Each track of a spraying robot is driven by a sprocket outside the hull. Its bearing housing sits on a steel plate 160 mm wide, 200 mm high and 10 mm thick, and an upright on each side of that plate passes the load into the frame. Design the upright.

Requirements, measured from the top of the lower side rail:
- The upper rail's underside is at 308 mm. Both rails are 40 mm square tube.
- The plate's edge meets the upright from 18 to 218 mm, flush with the rails' outer faces. A 1.5 mm hull skin covers that plane.
- At peak pull the plate brings 140 N m of outward tilt into each upright, and about 1.2 kN at 118 mm, both fore and aft and sideways.
- On the front uprights, an arm that holds the gear motor also pulls with 1.5 kN at 273 mm, 49 mm inboard of the upright's middle.
- Yearly need: 80.
- The finished frame is powder-coated.

The upright has to be flush with 40 mm rails inside and out, so it is 40 mm square tube, S235, sawn to 308 mm and welded at both ends.

I take a 3 mm wall. Its section modulus is about 4,900 mm³, so 140 N m gives 29 MPa even if one section takes it all. With both ends held, the pulls fore and aft and sideways each add 1,200 × 118 × 190² / 308² = 54 N m, or 11 MPa. The arm's offset adds 1,500 × 49 = 74 N m, or 15 MPa if it all bends the post. Its pull also bends the post directly, most at the upper rail: 1,500 × 273² × 35 / 308² = 41 N m, or 8 MPa. Strength would allow a thinner wall, but the long seam to a 10 mm plate needs heat, and 3 mm stands it better without burning through.

Welding closes both ends. A 4 mm vent halfway up one face lets the hot air out. I turn that face inboard, away from the skin and the mud.

CAD program (build123d, mm):

```python
"""Drive post, drawn lying along x about its middle: x = -154 stands on the lower rail, +x is up and +z points inboard."""

from build123d import *

CUT = Mode.SUBTRACT
HULL_LOW = 380
HULL_TOP = 820
TUBE, TUBE_R, WALL, HEAVY_WALL = 40, 4, 2, 3  # EN 10219 square tube
VENT = 4  # weld vent in closed tubes
PAD_T = 6
FRAME_LOW = HULL_LOW + TUBE + 2 * PAD_T
FLOOR_Z = FRAME_LOW + TUBE
POST_L = HULL_TOP - TUBE - FLOOR_Z


def disc(diameter, low, high, spots=((0, 0),), on=Plane.XY, mode=Mode.ADD):
    """Round bosses or holes square to a plane."""
    with Locations(*[on.location * Pos(x, y, (low + high) / 2) for x, y in spots]):
        Cylinder(diameter / 2, abs(high - low), mode=mode)


def block(length, width, low, high, spots=((0, 0),), radius=0, on=Plane.XY, mode=Mode.ADD):
    """Rectangular pads or windows square to a plane."""
    with BuildSketch(on.offset(low)) as outline:
        with Locations(*spots):
            RectangleRounded(length, width, radius) if radius else Rectangle(length, width)
    extrude(outline.sketch, amount=high - low, dir=on.z_dir, mode=mode)


def tube(length, wall=WALL, width=TUBE, height=TUBE, radius=TUBE_R):
    block(width, height, -length / 2, length / 2, radius=radius, on=Plane.YZ)
    block(width - 2 * wall, height - 2 * wall, -length / 2, length / 2, radius=radius - wall, on=Plane.YZ, mode=CUT)


wall = HEAVY_WALL
length = POST_L

with BuildPart() as post:
    tube(length, wall)
    disc(VENT, 0, TUBE / 2, mode=CUT)

result = post.part
```
